Background: in a synthesizer's outlet valves, a flexible layer parts the liquid from the air that works it. It is the only moving part of each cell.

- It is clamped between two flat faces, 195 x 23 mm, at about 7 MPa.
- M3 screws pass through it. From the middle, in mm: y ±7.5, x −87 to 87 in steps of 11.6; and (±93.3, −4.5).
- On one side are ten air pockets, 5 mm across and 0.4 mm deep. On the other are liquid channels 1 mm wide.
- Air at 0.4 MPa must hold it against its seat without pressing it permanently into the channels.
- With the air vented, liquid at 0.06 MPa must push it into the pocket far enough to flow.
- Acetonitrile, dichloromethane, acids and iodine wet it.
- 80 a year.

Thickness is the real decision. Over a 1 mm channel the film is a clamped strip, and its stress is p b² / (2 t²).

- 0.10 mm: 0.4 x 1 / 0.02 = 20 MPa. PTFE yields, and the film sinks into the channel.
- 0.15 mm: 9 MPa, which it bears.
- 0.20 mm: 5 MPa, but 2.4 times as stiff in bending as 0.15, so 0.06 MPa opens the cell less.

So 0.15 mm it is. How far it opens, new and aged, is to be tested.

PTFE is the obvious film for this mix of solvents, acid and iodine, and it seals on a smooth face without a gasket. Skived film is simply cut to the 195 x 23 mm outline with 34 holes of 3.4 mm. They clear the M3 screws, so that tightening doesn't drag the film. It has no other features: the flat faces do the sealing.

The model, in CadQuery:

```python
"""Upper membrane."""

import cadquery as cq

CLEAR_M3 = 3.4
PORT_PITCH = 11.6
MEMBRANE_T = 0.15
UPPER = (195, 23)
UPPER_COUNT = 15
UPPER_CLAMP_ROW = 7.5
UPPER_CLAMP_END = (93.3, -4.5)
UPPER_CLAMPS = [((k - UPPER_COUNT / 2) * PORT_PITCH, side * UPPER_CLAMP_ROW) for side in (-1, 1) for k in range(UPPER_COUNT + 1)]
UPPER_CLAMPS += [(side * UPPER_CLAMP_END[0], UPPER_CLAMP_END[1]) for side in (-1, 1)]

result = (
    cq.Workplane("XY")
    .rect(*UPPER)
    .pushPoints(UPPER_CLAMPS)
    .circle(CLEAR_M3 / 2)
    .extrude(MEMBRANE_T)
)
```
